This is the middle of a 160 x 30 mm robot wheel, between a bought foam tyre and a metal hub. Driven and free wheels use the same one, 16 a year.

Measure from the wheel's middle plane, with +z outboard.

- Hub: 16 mm pilot from z = -15 to 4, then a 42 mm flange whose inner face is at z = 4. It has four M4 threads on a 30 mm circle, open to the inside.
- Tyre: its foot is 12 mm wide at 110 mm diameter and widens to 20 mm at 116. It is stretched over the rim and bonded.
- A bearing housing, 28 mm across, ends at z = -18.

The wheel may carry 250 N, skid sideways with 200 N at the tread, and pass 6.5 N m. Grit, rain and stair edges. No moulds.

The sideways skid is the hard case: 200 N at 80 mm radius bends the wheel with 16 N m. Five spokes carry it, the worst taking about two fifths, or 6.4 N m. A spoke 15 mm wide and 12 thick then sees 18 MPa. At 6 mm thick it would see 71, more than printed PA12 stands.

Powder printing gives the tyre's channel and the spokes in one piece without a mould. The channel copies the tyre's foot, from 110 to 116 mm, so its lips hold the tyre sideways while the bond holds it round.

The boss is 44 mm across and lies from z = -8 to 4, flat against the hub's flange. Screws come from inside, on washers that spread their load on the nylon, and their heads stay clear of the bearing housing. The bore is 16.2 mm, chamfered at both mouths. Spoke roots have 6 mm fillets.

The model, in CadQuery:

```python
"""Wheel centre."""

import math
import cadquery as cq

CLEAR = {3: 3.4, 4: 4.5, 5: 5.5, 6: 6.6}
PRINT_PLAY = 0.2
TYRE_W = 30
TYRE_SEAT_D = 110
RIM_D = 116
RIM_W = 24
RIM_INSIDE_D = 100
SPOKES = 5
SPOKE_W = 15
WHEEL_BOSS = (44, 12)
WHEEL_PILOT = 16
WHEEL_PCD = 30
HUB_FLANGE = (42, 6)
HUB_L = 25

HUB_X = -TYRE_W / 2  # the hub's inner end, from the wheel's middle plane


def turned(*points):
    """A turned piece whose half section runs through points (diameter, z)."""
    return cq.Workplane("XZ").polyline([(d / 2, z) for d, z in points]).close().revolve()


def lead_in(diameter, low, high):
    """Chamfers at the two mouths of a printed bore."""
    return turned((0, low), (diameter + 1.6, low), (diameter - 0.4, low + 1), (diameter - 0.4, high - 1), (diameter + 1.6, high), (0, high))


def handed(points, hand):
    """The points with their second coordinate times hand; -1 mirrors them."""
    return [(u, hand * w) for u, w in points]


BOSS_X = HUB_X + HUB_L - HUB_FLANGE[1] - WHEEL_BOSS[1]
BEAD = [(RIM_D, RIM_W / 2 - 2), (TYRE_SEAT_D, RIM_W / 2 - 6)]  # the side of the rim's channel

rim = (
    turned((RIM_INSIDE_D, -RIM_W / 2), (RIM_D, -RIM_W / 2), *handed(BEAD, -1), *BEAD[::-1], (RIM_D, RIM_W / 2), (RIM_INSIDE_D, RIM_W / 2))
    .faces("|Z").edges(cq.selectors.RadiusNthSelector(0)).chamfer(2)
    .faces("|Z").edges(cq.selectors.RadiusNthSelector(-1)).chamfer(0.5)
)

web_plane = cq.Workplane("XY", origin=(0, 0, BOSS_X))
web = web_plane.circle(WHEEL_BOSS[0] / 2).extrude(WHEEL_BOSS[1])
spoke = web_plane.center(RIM_INSIDE_D / 4, 0).rect(RIM_INSIDE_D / 2, SPOKE_W).extrude(WHEEL_BOSS[1])
for k in range(SPOKES):
    web = web.union(spoke.rotate((0, 0, 0), (0, 0, 1), 360 * k / SPOKES))
web = web.union(web_plane.circle(RIM_INSIDE_D / 2 + 1).circle(RIM_INSIDE_D / 2 - 6).extrude(WHEEL_BOSS[1]))
web = (
    web.edges("|Z")
    .filter(lambda e: math.hypot(e.Center().x, e.Center().y) < RIM_INSIDE_D / 2)
    .fillet(6)
)

centre = (
    rim.union(web)
    .faces(">Z").workplane(origin=(0, 0, 0))
    .hole(WHEEL_PILOT + PRINT_PLAY)
    .cut(lead_in(WHEEL_PILOT, BOSS_X, BOSS_X + WHEEL_BOSS[1]))
    .faces(">Z").workplane(origin=(0, 0, 0))
    .polarArray(WHEEL_PCD / 2, 45, 360, 4)
    .hole(CLEAR[4])
)

result = centre
```
